Lower hull of a push-together solar toy. Millimetres; x right, y to the nose, z up from the hull's seam; ground at z = -15.
- Seam outline: radius 31.5 + 6.5 cos⁴ (angle from the nose, front half only); tail 22.4 wide to y = -32.6, bowed 0.9 further.
- Upper hull: holes 2.4, 3.7 deep, at (±19, 17), (±24, -8); pressed on by hand, 80 N at most, and pried off. Its tail has a hood over the socket, 8.6 wide to y = -34, with a notch 8.8 wide and 1.4 high at the seam for the socket's seat.
- Gearbox: pegs 2 x 3 at (0, 26.4), (-7.8, -1), (7, -16.6); flange on z = -6, edges x = ±6.7 (13.2 at the motor). Below it hang a case (x ±4.5, y -9 to 23), axle bosses 4.4 across and a motor barrel, 8.2 across, at y = -9 to x = 13.2.
- Drive wheels: 20 across, x = ±7.3 to ±10.9, axis y = 15, z = -5.
- Free wheels: 6.4 x 1.6 at (±19.2, -11.6), stubs 1.4, reaching 3 outward and 1.5 inward.
- Socket: 4.4 x 2.4 x 6.8, mouth y = -37.8, z = 1.4; ears 6.2 wide on its inner 1.1. Two 0.6 wires reach it.
- 200,000 a year.

So many seats in one piece, at this volume, mean an ABS moulding. The floor is 1.5 mm thick with its top at z = -6, where the gearbox flange rests. It is cut out round the case with about 0.2 mm a side and round the wheels with 0.8 mm.

Four posts rise to the seam and carry 2.4 mm pegs. Each peg grips on three ribs only, so hands can close and part the hull. At 80 N each post takes 20 N. A nail notch 0.85 mm deep near each front peg starts the parting.

Each free wheel hangs in a fork. Its long stub enters a notch, open below, in the outer cheek. The thinner inner cheek springs aside by 0.3 mm or more until the short stub finds its hole. One slide on each side forms these bearings.

The socket's ears drop between a saddle at the tail, which takes pull, and two buttresses, which take push. Two ribs guide the gearbox flange, and two pins lead the wires.

The part in build123d (millimetres):

```python
"""Base."""

import functools
import math
from build123d import *

WALL, HULL_WALL, RIB_T = 1.2, 1.5, 1
DRAFT = 1
LEAD_IN = 0.3
PLAY = 0.15  # of running and sliding fits
GRIP, PEG_RIB_FLAT, PEG_RIB_H = 0.06, 0.14, 0.3  # a peg is so much tight on its ribs only, so that it goes in and out by hand
SEAT_L = 2.8  # the longest seat that is moulded without draft
SEAM_Z = 15
SAUCER_R = 31.5
NOSE_REACH = 6.5  # the plan is drawn out so far toward the nose
BELT_END = 72
FLOOR_Z = -7.5
FLOOR_TOP = FLOOR_Z + HULL_WALL
BOWL_RINGS = [(0, 0), (0.2, -1.8), (0.8, -3.4), (1.7, -4.7), (2.6, -5.5)]
BELLY_RINGS = [BOWL_RINGS[-1], (2.65, -5.9), (4, -6.8), (5.8, FLOOR_Z)]
STRAKE_RINGS, STRAKE_START = [(1.7, -4.4), (1.8, -5.3), (3, -5.9), (3.2, -5.4)], 38  # the belly's step jogs upward behind here
BOWL_ROOM_RINGS = [(HULL_WALL, 0), (1.7, -1.5), (2.4, -3.1), (4, -4.8), (6.3, FLOOR_TOP)]
POSTS = [(side * x, y, roof) for x, y, roof in ((19, 17, 8.8), (24, -8, 7.6)) for side in (-1, 1)]
POST_D, POST_PEG_D, POST_PEG_L = 3.4, 2.4, 3.6
PRY_ANGLE, PRY_R, PRY_DEPTH, PRY_H = 40, 8, 0.7, 0.9  # a nail notch in the seam beside each front peg
TAIL_W, TAIL_Y, TAIL_ROOT_Y, TAIL_BOW = 22.4, -32.6, -20, 0.9
TAIL_TAPER, TAIL_CORNER = 5, 1
HOOD_W = 8.6
HOOD_Y = -34
SADDLE_L, SADDLE_LIP = 1.7, 1
REAR_X, REAR_Y = 19.2, -11.6
REAR_WHEEL_D = 6.4
REAR_Z = REAR_WHEEL_D / 2 - SEAM_Z
STUB_D, STUB_L = 1.4, 3  # from the wheel's middle
CATCH = 0.3  # the inner stub snaps at least so deep into its cheek
FORK_W, FORK_GAP, FORK_L, FORK_PAD_L, FORK_DROP, FORK_PAD_DROP = 5.6, 2, 4.6, 3.6, 1.4, 0.5
SPRING_DROP = 2  # of the inner cheek
AXLE_Y = 15
TYRE_D = 20
RIM_W = 3.6
WHEEL_X = 7
WHEEL_GAP = 0.3
HUB_D = 4.4
HUB_L = 4.2
SLOT_GAP = 0.8
MODULE, PINION_TEETH, WHEEL_TEETH = 0.4, 8, 32
CENTRES = MODULE * (PINION_TEETH + WHEEL_TEETH) / 2
SECOND_Y, FIRST_Y, MOTOR_Y = (-k * CENTRES for k in (1, 2, 3))
MOTOR_D = 6
MOTOR_L = 12
CASE_R, CASE_HALF, CASE_WALL = 7, 3.3, 1
FLANGE_HALF = WHEEL_X - WHEEL_GAP
CASE_PEGS = [(0, 11.4), (-7.8, FIRST_Y), (7, MOTOR_Y - 7.6)]
CASE_PEG_D, CASE_PEG_L = 2, 3
GUIDE_RIBS, GUIDE_RIB_L, GUIDE_RIB_H = [(-FLANGE_HALF, MOTOR_Y, -1), (FLANGE_HALF, FIRST_Y + 1.5, 1)], 5, 2.5
SOCKET_W = 4.4
SOCKET_H = 2.4
SOCKET_L = 6.8
SOCKET_Y, SOCKET_Z = -37.8, 1.4
BUTTRESS_X, BUTTRESS_L = 2.5, 5
WIRE_PINS_X, WIRE_PINS_Y, WIRE_PIN_D, WIRE_PIN_H, WIRE_GAP = 9, -22.2, 1.6, 4.6, 2.2
UP = (Align.CENTER, Align.CENTER, Align.MIN)
DOWN = (Align.CENTER, Align.CENTER, Align.MAX)
STANDING = (Align.CENTER, Align.MIN)
GEARBOX_SEATS = [(x, AXLE_Y + y, FLOOR_TOP) for x, y in CASE_PEGS]


def downward(x=0, y=0, z=0):
    return Location((x, y, z), (180, 0, 0))


def along_x(x=0, y=0, z=0, side=1):
    return Location((x, y, z), (0, side * 90, 0))


def ribbed_peg(hole_d, length, ribs):
    """A drafted peg on z = 0 that clears its hole but for its straight ribs. It has a lead-in at its tip."""
    r, flat, root = (hole_d + GRIP) / 2, PEG_RIB_FLAT / 2, PEG_RIB_FLAT / 2 + 0.6 * PEG_RIB_H
    with BuildPart() as part:
        with BuildSketch(), PolarLocations(r, ribs, 90):
            Polygon((0, -flat), (0, flat), (-PEG_RIB_H, root), (-PEG_RIB_H, -root), align=None)
        extrude(amount=length)
        Cone(hole_d / 2 - 0.05, hole_d / 2 - 0.1, length, align=UP)
        with BuildSketch(Plane.XZ):
            Polygon((r - LEAD_IN, length), (r + LEAD_IN, length), (r + LEAD_IN, length - 4 * LEAD_IN), align=None)
        revolve(axis=Axis.Z, mode=Mode.SUBTRACT)
    return part.part


def post(d, height):
    """A drafted boss on z = 0, d across at its tip."""
    with BuildPart() as part:
        Cone(d / 2 + height * math.tan(math.radians(DRAFT)), d / 2, height, align=UP)
    return part.part


def bore(d, depth, flare=0.2):
    """A hole from z = 0 upward: a tapered lead-in, then a straight seat that grips."""
    mouth = max(depth - SEAT_L, 0.2)
    with BuildPart() as part:
        with BuildSketch(Plane.XZ):
            Polygon((0, 0), (d / 2 + flare, 0), (d / 2, mouth), (d / 2, depth), (0, depth), align=None)
        revolve(axis=Axis.Z)
    return part.part


def ring(inset, z):
    """The saucer's plan: round behind the wings, egg-shaped before them."""
    points = []
    for degrees in range(180, 540, 15):
        angle = math.radians(degrees)
        radius = SAUCER_R - inset + NOSE_REACH * max(math.cos(angle), 0) ** 4
        points.append((-radius * math.sin(angle), radius * math.cos(angle)))
    with BuildSketch(Plane.XY.offset(z)) as plan:
        with BuildLine():
            Spline(*points, periodic=True)
        make_face()
    return plan.sketch


def rings(table):
    return [ring(inset, z) for inset, z in table]


def rear_belt(table, start):
    """A raised belt on each rear quarter of the hull, from start degrees behind the wings to the tail."""
    with BuildPart() as part:
        with BuildSketch(Plane.XZ.rotated((0, 0, -start))):
            Polygon(*[(SAUCER_R - inset, z) for inset, z in table], align=None)
        revolve(axis=Axis.Z, revolution_arc=start - BELT_END)
        mirror(about=Plane.YZ)
    return part.part


def tail_plan(inset, z):
    """The tail's plan, with its bowed rear face."""
    x, y = TAIL_W / 2 - inset, TAIL_Y + inset
    with BuildSketch(Plane.XY.offset(z)) as plan:
        with BuildLine():
            ThreePointArc((-x, y), (0, y - TAIL_BOW), (x, y))
            Polyline((x, y), (x, TAIL_ROOT_Y), (-x, TAIL_ROOT_Y), (-x, y))
        make_face()
        fillet(plan.vertices().group_by(Axis.Y)[0], TAIL_CORNER)
    return plan.sketch


def fork():
    """Two cheeks about the right rear wheel's axis. The outer one has a pad; the inner one is bevelled, and springs over the wheel's stub."""
    reach = FLOOR_Z + 0.5 - REAR_Z
    with BuildPart() as part:
        for side, length, width, drop in ((1, FORK_L, RIB_T, FORK_DROP), (1, FORK_PAD_L, (FORK_W - FORK_GAP) / 2, FORK_PAD_DROP), (-1, FORK_L, RIB_T, SPRING_DROP)):
            with BuildSketch(Plane.XY.offset(reach)), Locations((side * (FORK_GAP + width) / 2, 0)):
                Rectangle(width + 0.1, length + 0.1)
            extrude(amount=-reach - drop, taper=DRAFT / 2)
        for side, drop in ((1, FORK_DROP), (-1, SPRING_DROP)):
            with BuildSketch(Plane.YZ), Locations((-FORK_L / 2, -drop), (FORK_L / 2, -drop)):
                Rectangle(WALL, WALL, rotation=45)
            extrude(amount=side * FORK_W, mode=Mode.SUBTRACT)
        with BuildSketch(Plane.XZ), Locations((-FORK_GAP / 2, -SPRING_DROP)):
            Polygon((0.1, 0), (0.1, 1), (-CATCH - 0.05, 0), align=None)
        extrude(amount=FORK_L, both=True, mode=Mode.SUBTRACT)
    return part.part


def fork_hole(side):
    """The bearings of a rear wheel's stubs: a hole in the inner cheek, and a notch that opens downward in the outer one."""
    d = STUB_D + PLAY
    with BuildPart() as part:
        with Locations(along_x(side * REAR_X, REAR_Y, REAR_Z)):
            Cylinder(d / 2, 2 * STUB_L)
        with BuildSketch(Plane.YZ.offset(side * REAR_X)), Locations((REAR_Y, REAR_Z)):
            Polygon((-d / 2, 0), (-d / 2 - 0.1, -FORK_DROP), (d / 2 + 0.1, -FORK_DROP), (d / 2, 0), align=None)
        extrude(amount=side * STUB_L)
    return part.part


def tail_box(inset, floor):
    """The base's tail, which leans in toward the floor."""
    with BuildPart() as part:
        loft([tail_plan(inset, 0), tail_plan(inset - floor * math.tan(math.radians(TAIL_TAPER)), floor)])
        fillet(part.faces().sort_by(Axis.Z)[0].edges(), 0.8)
    return part.part


@functools.cache
def base_skin():
    """The base's outside, with its forks and floor openings."""
    with BuildPart() as part:
        loft(rings(BOWL_RINGS))
        loft(rings(BELLY_RINGS), ruled=True)
        add(rear_belt(STRAKE_RINGS, STRAKE_START))
        add(tail_box(0, FLOOR_Z))
        with Locations(Location((-REAR_X, REAR_Y, REAR_Z), (0, 0, 180)), Location((REAR_X, REAR_Y, REAR_Z))):
            add(fork())
        with BuildSketch(Plane.XZ.offset(-HOOD_Y)) as lip:
            Rectangle(HOOD_W, SADDLE_LIP, align=(Align.CENTER, Align.MAX))
            fillet(lip.vertices().group_by(Axis.Y)[0], 0.8)
        extrude(amount=-WALL)
        # bosses for the gearbox's pegs, and openings for it and the drive wheels
        with Locations(*[downward(*seat) for seat in GEARBOX_SEATS]):
            add(post(CASE_PEG_D + 2 * WALL, CASE_PEG_L))
        with BuildSketch(Plane.XY.offset(FLOOR_TOP)), Locations((0, AXLE_Y)):
            with Locations((0, FIRST_Y / 2)):
                Rectangle(2 * (CASE_HALF + WALL) + 0.4, 2 * (CASE_R + CASE_WALL) - FIRST_Y + 0.2)
            with Locations(((MOTOR_L - CASE_HALF) / 2, MOTOR_Y)):
                Rectangle(MOTOR_L + CASE_HALF + 2 * WALL + 0.4, MOTOR_D + 2 * WALL + 0.2)
            Rectangle(2 * WHEEL_X, HUB_D + 0.6)
            with GridLocations(2 * WHEEL_X + HUB_L, 0, 2, 1):
                RectangleRounded(RIM_W + 2 * SLOT_GAP, TYRE_D + 2 * SLOT_GAP, 1)
        extrude(amount=-2 * HULL_WALL, mode=Mode.SUBTRACT)
    return part.part


@functools.cache
def base_room():
    # the base's inside
    with BuildPart() as part:
        loft(rings(BOWL_ROOM_RINGS))
        add(tail_box(HULL_WALL, FLOOR_TOP))
    return part.part


def base_holes():
    # what is formed from above: the seats of the gearbox's pegs, and the two nail notches
    rim = SAUCER_R + NOSE_REACH * math.cos(math.radians(PRY_ANGLE)) ** 4
    with BuildPart() as part:
        with Locations(*[downward(*seat) for seat in GEARBOX_SEATS]):
            add(bore(CASE_PEG_D, CASE_PEG_L))
        with PolarLocations(rim + PRY_R - PRY_DEPTH, 2, 90 - PRY_ANGLE, 4 * PRY_ANGLE):
            Cone(PRY_R - 0.1, PRY_R, PRY_H, align=DOWN)
    return part.part


def buttress(root):
    # a drafted rib on the tail's wall, with a step for one ear of the socket
    wall, back = HOOD_Y + SADDLE_L, SOCKET_Y + SOCKET_L + 0.1
    bed, top = SOCKET_Z - SOCKET_H / 2, SOCKET_Z + SOCKET_H / 2
    with BuildPart() as part:
        with BuildSketch(Plane.XZ.offset(-wall)), Locations((0, root)):
            Trapezoid(WALL, top - root, 90 - 0.7 * DRAFT, align=STANDING)
        extrude(amount=wall - back - BUTTRESS_L)
        with BuildSketch(Plane.YZ):
            Polygon((wall + 0.5, root), (back + BUTTRESS_L, root), (back + WALL + LEAD_IN, top), (back + LEAD_IN, top), (back, top - 2 * LEAD_IN),
                    (back, bed), (wall, bed), (wall, 0), align=None)
        extrude(amount=WALL, both=True, mode=Mode.INTERSECT)
    return part.part


@functools.cache
def base_fittings():
    # pegs for the shell, guides for the gearbox and the leads, and the socket's seat
    root = FLOOR_TOP - 0.4
    with BuildPart() as part:
        with Locations(*[(x, y, root) for x, y, _ in POSTS]):
            add(post(POST_D, -root))
        with Locations(*[(x, y, 0) for x, y, _ in POSTS]):
            add(ribbed_peg(POST_PEG_D, POST_PEG_L, 3))
        with BuildSketch(Plane.XY.offset(root)), Locations(*[(x + side * (RIB_T / 2 + 0.2), AXLE_Y + y) for x, y, side in GUIDE_RIBS]):
            Rectangle(RIB_T + 0.1, GUIDE_RIB_L)
        extrude(amount=GUIDE_RIB_H, taper=DRAFT)
        with Locations((WIRE_PINS_X, WIRE_PINS_Y, root)), GridLocations(0, WIRE_GAP + WIRE_PIN_D, 1, 2):
            add(post(WIRE_PIN_D, WIRE_PIN_H))
        # the socket's ears drop in between the saddle, which bears the plug's pull, and two buttresses, which bear its push
        with Locations((-BUTTRESS_X, 0, 0), (BUTTRESS_X, 0, 0)):
            add(buttress(root))
        with Locations((0, HOOD_Y, 0)):
            Box(HOOD_W, SADDLE_L, SOCKET_Z - 0.1, align=(Align.CENTER, Align.MIN, Align.MIN))
        with BuildSketch(Plane.XZ.offset(-HOOD_Y)), Locations((0, SOCKET_Z - SOCKET_H / 2)):
            Trapezoid(SOCKET_W + 0.1 + 2 * LEAD_IN, SOCKET_H, 97, align=STANDING)
        extrude(amount=-SADDLE_L, mode=Mode.SUBTRACT)
    return part.part


with BuildPart() as part:
    add(base_skin())
    add(base_room(), mode=Mode.SUBTRACT)
    add(base_fittings())
    add([base_holes(), fork_hole(-1), fork_hole(1)], mode=Mode.SUBTRACT)

result = part.part
```
